Design the middle section of a two-pole, 240 V, 100 A breaker case. It separates the poles, holds both supply lugs and stops the handles. Measure x from the centre line, y forward from the buses, z from the mid-plane.

- Outer sections: joints at z = ±10. Each has four sleeves, 6.4 mm in diameter and 6 mm long, at (-30.5, 50), (22, 56) and (±37, 13.5).
- Mechanisms: each reaches 8.5 mm from its joint towards the mid-plane.
- Trip levers: 6.6 mm hubs at (11.5, 36) meet through the section.
- Lugs: 17 mm square at x = ±49.5, seated on straps with their front at y = 23. Behind each strap are a 14 mm washer and a screw head, 5.5 mm high together. Tightening the wire tries to twist the lug.
- Handles: pivots at (-10, 54). A hand pushes 50 N, 26.8 mm from the pivot; in the on position the handles' tails meet the case 12.6 mm from it.

Arcs burn inside. Quantity: 100,000 yearly.

Two poles that may both be arcing need a wall that neither melts nor conducts. The section is compression moulded in BMC, a thermoset, and the tool parts at that wall. With 8.75 mm of room sunk from each joint, 2.5 mm of wall is left.

The trip levers need one opening through it, 6.9 mm across. A 9.2 mm collar on each side lengthens the surface path between poles, which is still only about 10 mm in the breaker and a point to watch.

The lug pockets give 0.2 mm on each side, so their walls stop a lug from twisting. The outer wall is 4.3 mm thick beside the lug's base. Further forward the inner wall stands back 1.2 mm from the lug, again for surface distance. A well 5.8 mm deep clears the screw head and washer.

At the on stop the hand alone presses the tails forward with 50 x 26.8 / 12.6 = 106 N, shared by two poles. The roof there is 4.5 mm thick. Pockets of 6.6 mm receive the outer sections' sleeves.

The part in FreeCAD (millimetres):

```python
"""Centre case."""

import math

import FreeCAD as App
import Part
from FreeCAD import Vector

SIDES = LEFT, RIGHT = -1, 1
DRAFT = 0.6
STRAP = 2.5
LUG_WIDE = 17
POLE = 10
CASE_X = 35
CASE_Y = (3, 56)
NOSE_X = 28
NOSE_Y = 62
TOWER_X = 60.5
TOWER_Y = 54
SLOT = 16
LUG_X = 49.5
LUG_Y = 23
LUG_PLAY = 0.2
PAD_X = 57.5
HEAD_ROOM = (14.6, 5.8)
BUTTRESS = (62.5, LUG_Y + 3.5)  # a plain wall outside each lug takes its screw's torque
LUG_GAP = 1  # the inner wall stands off the lug, against creepage along the case's joint
CASE_RIVETS = [(-30.5, 50), (22, 56), (-37, 13.5), (37, 13.5)]
RIVET_HOLE = 3.4
SLEEVE = (6.4, 6)  # sleeves carry the rivets across the case's joints and lead the sections together
DUCT, DUCT_PATH, BELLY = (3, 9), [(20.5, 1.6), (25.3, 6.4), (64, 6.4)], [(-23, 4), (-23, -2.2), (21, -2.2), (27.2, 4)]
HUB = (-10, 54)
HUB_HALF = 5.9
HUB_PIN = (2, 16)
ROOM = 8.75
NARROW = 6.25
FIXED_X = -23
RISER_X = 28.5
FLOOR = 5
ROOF = 57.5
STOP_X, STOP_Y = -2.5, 18.55  # the wall behind the arc chute stops the open arm and the fallen cradle
CHUTE_X, CHUTE_Y, LINER = (-22.5, STOP_X - 0.2), (3, 10.7), 2.2
PLATE = 1
PLATES = [-20 + 2.6 * i for i in range(5)]
ROOM_OUTLINE = [(FIXED_X - 0.1, CHUTE_Y[0] - 0.1), (STOP_X, CHUTE_Y[0] - 0.1), (STOP_X, STOP_Y), (0.5, STOP_Y - 1.2), (0.5, FLOOR), (19.6, FLOOR),
                (24.1, 9.5), (30, 9.5), (30, 17.5), (26.3, 17.5), (26.3, 31), (30, 31), (30, 34), (31.4, 34), (31.4, 51), (15, 51), (15, 40.3), (12, 40.3),
                (12, 44.3), (9, 44.3), (9, 45.8), (11, 51), (12, 52.3), (8, ROOF), (-22, ROOF), (-25.3, 51), (-25.3, 44.5), (-32, 43), (-32, LUG_Y - 0.1),
                (FIXED_X - 0.1, LUG_Y - 0.1, 4.9)]
LINE_Y = LUG_Y - STRAP / 2
LOAD_Y = STRAP / 2
UPRIGHT = {LEFT: FIXED_X - STRAP / 2, RIGHT: RISER_X + STRAP / 2}
LINE_PATH = {s: [(s * PAD_X, LINE_Y), (UPRIGHT[s], LINE_Y, STRAP), (UPRIGHT[s], y)] for s, y in ((LEFT, 8), (RIGHT, 50))}
LOAD_PATH = {s: [(s * 44, LOAD_Y), (UPRIGHT[s], LOAD_Y, STRAP), (UPRIGHT[s], y)] for s, y in ((LEFT, 19.5), (RIGHT, 50))}
TAIL = (HUB[0] + 18 * math.sin(math.radians(84)), HUB[1] - 18 * math.cos(math.radians(84)))
TAIL_R = 1.8
CRADLE = 1.5
PIVOT = (-20.6, 27.5)
PIVOT_PIN = (2.5, 12)
LATCH = 1.5
LATCH_X = 16.5
LATCH_HALF = 8.25
LATCH_PIVOT = (LATCH_X + LATCH / 2, 44)
SHAFT_AT = (11.5, 36)
SHAFT_HUB = 6.6
SHAFT_COLLAR = 9.2
ADJUST_Y = 48
ADJUST_NUT = 31.6
ADJUST_HOLE = 3.4
LATCH_SPRING, LATCH_SPRING_Y = dict(wire=0.4, outer=3, active_coils=6, free_length=7, fitted_length=4.5, ends="closed"), 48.5
LATCH_SEAT = LATCH_X - LATCH_SPRING["fitted_length"]
HANDLE_SPRING = dict(wire=0.55, outer=6.5, active_coils=6.5, free_length=18, fitted_length=6, ends="closed")  # shows a trip, and helps to reset
HANDLE_SEAT = (App.Placement(Vector(*TAIL, 0), App.Rotation(Vector(0, 0, 1), -24))
               * App.Placement(Vector(0, TAIL_R, 0), App.Rotation()))


def corners(points, z=0):
    """Each point of a closed outline, its place, and the directions into and out of it."""
    places = [Vector(p[0], p[1], z) for p in points]
    ways = [(b - a).normalize() for a, b in zip(places, places[1:] + places[:1])]
    return list(zip(points, places, ways[-1:] + ways[:-1], ways))


def outline(points, z):
    """A closed wire; a third number rounds that corner."""
    bends = []
    for point, p, u, v in corners(points, z):
        if point[2:]:
            r, turn = point[2], u.getAngle(v) / 2
            t = r * math.tan(turn)
            middle = p + (v - u).normalize() * (r / math.cos(turn) - r)
            bends.append([p - u * t, middle, p + v * t])
        else:
            bends.append([p])
    edges = []
    for bend, following in zip(bends, bends[1:] + bends[:1]):
        if len(bend) == 3:
            edges.append(Part.Arc(*bend).toShape())
        edges.append(Part.LineSegment(bend[-1], following[0]).toShape())
    return Part.Wire(edges)


def inset(points, d):
    """The outline's points with every side moved inward by d."""
    area = sum(a[0] * b[1] - a[1] * b[0] for a, b in zip(points, points[1:] + points[:1]))
    if area < 0:
        d = -d
    moved = []
    for point, p, u, v in corners(points):
        q = p + Vector(0, 0, 1).cross(u + v) * (d / (1 + u.dot(v)))
        moved.append((q.x, q.y, *[r - d if u.cross(v).z > 0 else r + d for r in point[2:]]))
    return moved


def oblong(x0, x1, y0, y1):
    return [(x0, y0), (x1, y0), (x1, y1), (x0, y1)]


def band(path, thick):
    """The section of a bent sheet or rib along its centre line; a third number is the inside radius."""
    points, left, right = [Vector(p[0], p[1], 0) for p in path], [], []
    ways = [(b - a).normalize() for a, b in zip(points, points[1:])]
    for p, corner, u, v in zip(points, path, ways[:1] + ways, ways + ways[-1:]):
        mitre = Vector(0, 0, 1).cross(u + v) * (thick / 2 / (1 + u.dot(v)))
        for edge, s in ((left, 1), (right, -1)):
            q = p + mitre * s
            edge.append((q.x, q.y, *[r if s * u.cross(v).z > 0 else r + thick for r in corner[2:]]))
    return right + left[::-1]


def drafted(points, start, end):
    """The outline extruded from start to end; the draft narrows it toward the end."""
    d = abs(end - start) * math.tan(math.radians(DRAFT))
    return Part.makeLoft([outline(points, start), outline(inset(points, d), end)], True, True)


def drafted_disc(at, d, start, end):
    r = d / 2 - abs(end - start) * math.tan(math.radians(DRAFT))
    (z0, r0), (z1, r1) = sorted([(start, d / 2), (end, r)])
    return Part.makeCone(r0, r1, z1 - z0, Vector(*at, z0))


def both_ways(points, half):
    return [drafted(points, 0, s * half) for s in SIDES]


def handed(points, side):
    return [(side * x, *rest) for x, *rest in points]


def symmetric(half):
    return half + handed(half, LEFT)[::-1]


def pin_seat(at, pin, mouth):
    """A blind hole with a lead-in."""
    d, length = pin
    hole = Part.makeCylinder((d + 0.1) / 2, length / 2 + 0.1, Vector(*at, 0))
    return hole.fuse(Part.makeCone((d + 0.9) / 2, (d - 0.1) / 2, 0.5, Vector(*at, mouth)))


def pole_room(fed):
    """Half the room of the pole that is fed from that side, from its joint face up"""
    def pocket(points, deep):
        return drafted(points, 0, deep)

    def pad(points, top):
        return drafted(points, ROOM, top)

    plenum = (PLATES[0] - PLATE / 2 if fed == RIGHT else CHUTE_X[1] - LINER, DUCT_PATH[0][1])
    cradle, handle, spring = CRADLE / 2 + 0.15, HUB_HALF + 0.2, HANDLE_SPRING["outer"] / 2 + 0.25
    room = pocket(ROOM_OUTLINE, ROOM)
    room = room.cut([drafted_disc(PIVOT, 5.4, ROOM, cradle), drafted_disc(HUB, 5.4, ROOM, handle), pad(oblong(14, 20, 40.8, 52), NARROW),
                     pad(oblong(FIXED_X - 1, STOP_X + 1, CHUTE_Y[1] + 0.1, 16.5), handle), pad(oblong(-15.5, -12.5, 30, 35), handle)])
    room = room.cut(drafted_disc(SHAFT_AT, SHAFT_COLLAR, ROOM, NARROW))  # a collar round the trip shaft lengthens the way from pole to pole
    room = room.fuse([pocket(band(path, STRAP + 0.3), NARROW) for path in (LINE_PATH[fed], LOAD_PATH[-fed])]).removeSplitter()
    handle_pocket = pocket(oblong(-spring, spring, 0, HANDLE_SPRING["fitted_length"]), spring)
    room = room.fuse([pocket(oblong(HUB[0] - SLOT / 2, HUB[0] + SLOT / 2, ROOF - 0.5, NOSE_Y + 1), NARROW),
                      pocket(band([plenum, *handed(DUCT_PATH, fed)], DUCT[0]), DUCT[1] / 2),
                      handle_pocket.transformed(HANDLE_SEAT.toMatrix()),
                      pocket(oblong(LATCH_SEAT, LATCH_X, LATCH_SPRING_Y - 1.7, LATCH_SPRING_Y + 1.7), 1.7),
                      pocket(oblong(ADJUST_NUT - 1, ADJUST_NUT + 2.45, ADJUST_Y - 2.85, ADJUST_Y + 2.85), 3.3),
                      drafted_disc(SHAFT_AT, SHAFT_HUB + 0.25, 0, POLE),
                      pin_seat(PIVOT, PIVOT_PIN, cradle), pin_seat(HUB, HUB_PIN, handle),
                      pin_seat(LATCH_PIVOT, (2.55, 2 * LATCH_HALF + 0.4), NARROW)]).removeSplitter()
    adjuster = Part.makeCylinder(ADJUST_HOLE / 2, BUTTRESS[0] - ADJUST_NUT)
    adjuster.Placement = App.Placement(Vector(ADJUST_NUT, ADJUST_Y, 0), App.Rotation(Vector(0, 1, 0), 90))
    return room.fuse(adjuster).removeSplitter()


near, far, floor = LUG_X - LUG_WIDE / 2 - LUG_PLAY, LUG_X + LUG_WIDE / 2 + LUG_PLAY, LUG_Y - STRAP - 0.1
(inner, outer), well = (LUG_X + s * HEAD_ROOM[0] / 2 for s in SIDES), floor - HEAD_ROOM[1]
half = [(BUTTRESS[0], CASE_Y[0]), BUTTRESS, (TOWER_X, TOWER_Y), (far + 0.5, TOWER_Y), (far + 0.5, BUTTRESS[1] + 0.5), (far, BUTTRESS[1]),
        (far, floor), (outer, floor), (outer, well), (inner, well), (inner, floor), (near - 3, floor), (near - 3, LUG_Y + 0.1), (near, LUG_Y + 0.1),
        (near, BUTTRESS[1]), (near - LUG_GAP, BUTTRESS[1] + LUG_GAP), (near - LUG_GAP, TOWER_Y),
        (CASE_X, TOWER_Y), (CASE_X, CASE_Y[1], 0.8), (NOSE_X, CASE_Y[1]), (NOSE_X, NOSE_Y, 0.8)]
lower, upper = both_ways(symmetric(half), POLE)
case = lower.fuse([upper] + [drafted(handed(BELLY, s), 0, s * POLE) for s in SIDES]).removeSplitter()
case = case.cut([pole_room(LEFT).translated(Vector(0, 0, -POLE)),
                 pole_room(RIGHT).mirror(Vector(0, 0, 0), Vector(0, 0, 1)).translated(Vector(0, 0, POLE))])
case = case.cut([drafted_disc(at, d, s * POLE, s * z) for at in CASE_RIVETS for s in SIDES
                 for d, z in ((RIVET_HOLE, 0), (SLEEVE[0] + 0.2, POLE - SLEEVE[1] - 0.2))])

result = case.removeSplitter()
Part.show(result)
```
